Two of these plates, face to face, let a stool seat turn on a ring of balls. One is fixed to a wooden disc below, one to the wooden seat. Datum: the centre of the plate's flat back, z towards the other plate.
- 48 balls of 8 mm at radius 100, centres at z 5.2. They alone centre the plates. Their cage, 2.5 mm thick, spans radius 93 to 107 between the plates.
- A 12.5 mm pin passes through the middle. Its 24 mm washer bears on the plate's back at z 3.0.
- Recess in the wood: 220 mm across.
- Four 4.2 mm screws, heads 8 mm, hold the plate at radius 55, 90 degrees apart. The wood moves about 1 mm with humidity.
- The other plate's four screws lie midway between, at the same radius, and are driven through this plate.
- Load: 800 N, 120 mm off centre; the pin then pulls 160 N.
- 40,000 a year, at low cost.

At 40,000 a year a press tool pays, and one form can serve both sides. I blank the plate from 1.2 mm S355 strip, press it, pierce it afterwards so that the holes stay true, and zinc plate it.

The ball track is a groove of R4.1, close round the R4 balls, which spreads the contact and centres the plates. Its back lies at z 0, so the weight goes straight into the wood. The crests beside it leave 3.3 mm between the plates for the 2.5 mm cage.

The hub is raised 3 mm, with a 13 mm hole that is loose on the pin. The plate is 216 mm across, 2 mm clear in its recess. Slots of 7 x 5 mm let the wood move under the screws. Between them, four 44 mm windows pass the other screws without careful lining up. I don't harden the track, for cost and flatness, so it will bed in under the balls; that is to be tested.

The model, in CadQuery:

```python
"""Swivel plate."""

from math import atan2, cos, degrees, radians, sin, tan
import cadquery as cq

SEAT_TURN = 45
PLATE_D, PLATE_T = 216, 1.2
HOLE_R, SLOT_L, SLOT_W = 55, 7, 5  # slots let the wood swell and shrink
WINDOW_D = 44  # between the slots; lets the other plate's screws through
BALL_D = 8
TRACK_R = 100
GROOVE_R, CREST_R, BEAD_ANGLE = 4.1, 4, 45  # the groove hugs the balls, and its back bears on the wood
HUB_R, HUB_H, CONE_R, CONE_BLEND, HUB_HOLE_D = 16, 4.2, 30, 8, 13  # the hole is loose: the balls centre the plates
BEAD_W = 2 * (GROOVE_R + CREST_R) * sin(radians(BEAD_ANGLE))
BEAD_H = (GROOVE_R + CREST_R) * (1 - cos(radians(BEAD_ANGLE)))


def arc_points(arc, depth):
    """Start, middle and end of a profile arc, at a depth below the top face."""
    x, z, radius, start, end = arc  # radius is negative on crests; angles are the slopes at the ends
    slopes = [radians(a) for a in (start, (start + end) / 2, end)]
    return [(x + (radius + depth) * sin(a), z - (radius + depth) * cos(a)) for a in slopes]


def pressed_sheet(reach):
    """Hub, cone, web, bead, ball track and raised rim; the back lies on z = 0."""
    slope = atan2(HUB_H - PLATE_T, CONE_R - HUB_R)
    setback = CONE_BLEND * tan(slope / 2)
    fall = degrees(slope)
    groove_z = PLATE_T + GROOVE_R
    crest_z = PLATE_T + BEAD_H - CREST_R
    blends = [
        (HUB_R - setback, HUB_H - CONE_BLEND, -CONE_BLEND, 0, -fall),
        (CONE_R + setback, PLATE_T + CONE_BLEND, CONE_BLEND, -fall, 0),
    ]
    arcs = [
        (TRACK_R - BEAD_W, groove_z, GROOVE_R, 0, BEAD_ANGLE),
        (TRACK_R - BEAD_W / 2, crest_z, -CREST_R, BEAD_ANGLE, -BEAD_ANGLE),
        (TRACK_R, groove_z, GROOVE_R, -BEAD_ANGLE, BEAD_ANGLE),
        (TRACK_R + BEAD_W / 2, crest_z, -CREST_R, BEAD_ANGLE, 0),
    ]

    # top face, from the hub hole out to the rim
    profile = cq.Workplane("XZ").moveTo(HUB_HOLE_D / 2, HUB_H)
    for blend in blends:
        start, middle, end = arc_points(blend, 0)
        profile = profile.lineTo(*start).threePointArc(middle, end)
    profile = profile.lineTo(TRACK_R - BEAD_W, PLATE_T)
    for arc in arcs:
        start, middle, end = arc_points(arc, 0)
        profile = profile.threePointArc(middle, end)
    profile = profile.lineTo(reach, PLATE_T + BEAD_H).lineTo(reach, BEAD_H)

    # back face, from the rim in to the hub hole
    profile = profile.lineTo(TRACK_R + BEAD_W / 2, BEAD_H)
    for arc in reversed(arcs):
        start, middle, end = arc_points(arc, PLATE_T)
        profile = profile.threePointArc(middle, start)
    for blend in reversed(blends):
        start, middle, end = arc_points(blend, PLATE_T)
        profile = profile.lineTo(*end).threePointArc(middle, start)
    profile = profile.lineTo(HUB_HOLE_D / 2, HUB_H - PLATE_T).close()
    return profile.revolve(360, (0, 0, 0), (0, 1, 0))


slots = (
    cq.Workplane("XY")
    .polarArray(HOLE_R, 45, 360, 4)
    .slot2D(SLOT_L, SLOT_W)
    .extrude(BALL_D, both=True)
)
windows = (
    cq.Workplane("XY")
    .polarArray(HOLE_R, 45 - SEAT_TURN, 360, 4)
    .circle(WINDOW_D / 2)
    .extrude(BALL_D, both=True)
)

result = pressed_sheet(PLATE_D / 2).cut(slots).cut(windows)
```
